- Carries a servo motor's rotor, 42 N m at starts, up to 3,000 rpm. 5,000 a year.
- Datum: mounting face; plus is outward.
- Pulley: 24 x 50 end, key 8 x 7 x 36 centred at +26, M8 end thread. Belt pull 1,500 N at +25; 300 N thrust either way.
- Seal lip on 28 diameter, -8.5 to -15.5.
- Bearing 30 x 19, -20 to -39, with a 1.5 mm circlip in front; bearing 20 x 14, -222 to -236.
- Rotor core, bore 36 +0.025/-0.045, -57 to -207, in three 50 mm packs pushed on from the rear. Each has a tab 5.9 wide and 1.7 high; successive tabs lie 130° apart.
- An aluminium ring, 6 thick, bore 35.96, at each end of the core.
- Encoder hub: 1:10 taper, 9.25 at -248, 10 long, drawn on by an M4 screw.

Everything on this shaft but the key goes on from one end or the other, so the diameters rise from both ends to a 39 mm collar between -39 and -51. The collar stops the front bearing on one side and the front ring on the other.

C45 is ample. The belt's moment peaks near the front bearing at about 80 N m, which is 31 MPa at the weakest section there. The steps are turned and the seats ground. Reliefs 2 wide and 0.3 deep let the wheel run out at the shoulders, and 60° centres at both ends carry the work.

The core seat is 36.05, so even the widest pack bore still grips. Each pack has its own keyway, 6 wide and 2 deep, open toward the rear. Its tab is therefore guided before the seat starts to grip. A later pack would also slide in an earlier pack's keyway, so the fitter must watch which one it takes.

The model, in FreeCAD:

```python
"""Shaft."""

from math import radians, tan

import FreeCAD as App
import Part
from FreeCAD import Vector

LEAD = 0.5  # lead-in chamfers
SHAFT_D, SHAFT_L = 24, 50
KEY_W, KEY_H, KEY_L, KEYWAY_DEPTH, KEY_Z = 8, 7, 36, 4, 26
END_THREAD, END_DRILL, END_SINK_D = 19, 25, 12.2
SEAL = (28, 38, 7)  # DIN 3760
FRONT_BEARING, FRONT_BEARING_Z = (30, 72, 19), -20
REAR_BEARING, REAR_BEARING_Z = (20, 47, 14), -222  # 6204
KEEPER_Z = FRONT_BEARING_Z - FRONT_BEARING[2]
WASHER_Z = REAR_BEARING_Z - REAR_BEARING[2]
JOURNAL_FIT = 0.01
CLIP_GROOVE_D, CLIP_T, JOURNAL_Z = 28.6, 1.5, -16  # DIN 471 30 x 1.5
COLLAR_D, NECK_D, STUB_D = 39, 26, 12
RELIEF_W, RELIEF_DEPTH = 2, 0.3
STACK_Z = -57
STACK_L = 150
STACK_END_Z = STACK_Z - STACK_L
CORE_BORE = 36
CORE_FIT = 0.05
POLES = 8
PACKS, SKEW = 3, 5
PACK_L = STACK_L / PACKS
PACK_TURN = 3 * 360 / POLES - SKEW
TAB_W, TAB_DEPTH = 6, 2
RING_T = 6
TAPER_D, TAPER_L, TAPER_Z = 9.25, 10, -248  # 1:10
TAIL_Z = TAPER_Z - TAPER_L
TAIL_THREAD, TAIL_DRILL, TAIL_SINK_D = 11, 14, 5
TAP_DRILL = {3: 2.5, 4: 3.3, 5: 4.2, 8: 6.8}
PACKS_AT = [(STACK_Z - k * PACK_L, -k * PACK_TURN) for k in range(PACKS)]  # front face, and turn about the axis


def half_section(*points):
    """The section (radius, z) of a round feature."""
    corners = [Vector(0, r, z) for r, z in points]
    return Part.Face(Part.makePolygon(corners + corners[:1]))


def revolved(*points):
    return half_section(*points).revolve(Vector(0, 0, 0), Vector(0, 0, 1), 360)


def tapped(d, thread, depth, sink_d):
    """A blind hole down from z = 0, with the drill's point and a 60 degree countersink."""
    r, drill_r, sink_r = d / 2, TAP_DRILL[d] / 2, sink_d / 2
    return revolved((0, 0), (sink_r, 0), (r, -(sink_r - r) / tan(radians(30))), (r, -thread),
                    (drill_r, -thread), (drill_r, -depth), (0, -depth - drill_r * tan(radians(20))))


def slot(z1, z2, width, y, height):
    """A slot along z with its end centres at z1 < z2, from y up."""
    r = width / 2
    a, b = Vector(r, y, z1), Vector(r, y, z2)
    c, d = Vector(-r, y, z2), Vector(-r, y, z1)
    outline = [Part.LineSegment(a, b), Part.Arc(b, Vector(0, y, z2 + r), c),
               Part.LineSegment(c, d), Part.Arc(d, Vector(0, y, z1 - r), a)]
    return Part.Face(Part.Wire([e.toShape() for e in outline])).extrude(Vector(0, height, 0))


FRONT_STEPS = [(SHAFT_D, SHAFT_L, (1, 1)), (SEAL[0], 0, (0.6, 1.2)),
               (FRONT_BEARING[0] + JOURNAL_FIT, JOURNAL_Z, (0.3, 0.5)), (COLLAR_D, KEEPER_Z, (0.3, 0.3))]
REAR_STEPS = [(TAPER_D, TAIL_Z, (TAPER_L / 20, TAPER_L)), (STUB_D, TAPER_Z + 2, (LEAD, LEAD)),
              (REAR_BEARING[0] + JOURNAL_FIT, WASHER_Z - 1, (LEAD, 1)), (NECK_D, REAR_BEARING_Z, (0.3, 0.3)),
              (CORE_BORE + CORE_FIT, STACK_END_Z - RING_T - 2, (LEAD, 1.5)), (COLLAR_D, STACK_Z + RING_T, (0.3, 0.3))]
SHAFT_GROOVES = [(CLIP_GROOVE_D, FRONT_BEARING_Z, CLIP_T + 0.1),
                 (FRONT_BEARING[0] - 2 * RELIEF_DEPTH, KEEPER_Z, RELIEF_W),
                 (CORE_BORE - 2 * RELIEF_DEPTH, STACK_Z + RING_T - RELIEF_W, RELIEF_W),
                 (REAR_BEARING[0] - 2 * RELIEF_DEPTH, REAR_BEARING_Z - RELIEF_W, RELIEF_W)]


def stepped(steps, way):
    """The outline (radius, z) of shaft steps that rise along way."""
    points = []
    for d, z, (radial, axial) in steps:
        points += [(points[-1][0] if points else 0, z), (d / 2 - radial, z), (d / 2, z + way * axial)]
    return points


shaft = revolved(*stepped(FRONT_STEPS, -1), *stepped(REAR_STEPS, 1)[::-1])
for d, z, width in SHAFT_GROOVES:
    shaft = shaft.cut(revolved((d / 2, z), (d / 2 + 1, z), (d / 2 + 1, z + width), (d / 2, z + width)))
key_reach = (KEY_L - KEY_W) / 2
shaft = shaft.cut(slot(KEY_Z - key_reach, KEY_Z + key_reach, KEY_W, SHAFT_D / 2 - KEYWAY_DEPTH, KEY_H))
# A keyway for the tabs of each pack, open to the rear, so that they are guided before the seat grips
for z, turn in PACKS_AT:
    keyway = slot(REAR_BEARING_Z, z, TAB_W, CORE_BORE / 2 - TAB_DEPTH, 2 * TAB_DEPTH)
    shaft = shaft.cut(keyway.rotated(Vector(0, 0, 0), Vector(0, 0, 1), turn))
end_hole = tapped(8, END_THREAD, END_DRILL, END_SINK_D)
shaft = shaft.cut(end_hole.translated(Vector(0, 0, SHAFT_L)))
tail_hole = tapped(4, TAIL_THREAD, TAIL_DRILL, TAIL_SINK_D)
tail_hole = tail_hole.rotated(Vector(0, 0, 0), Vector(1, 0, 0), 180)
shaft = shaft.cut(tail_hole.translated(Vector(0, 0, TAIL_Z)))

result = shaft.removeSplitter()
Part.show(result)
```
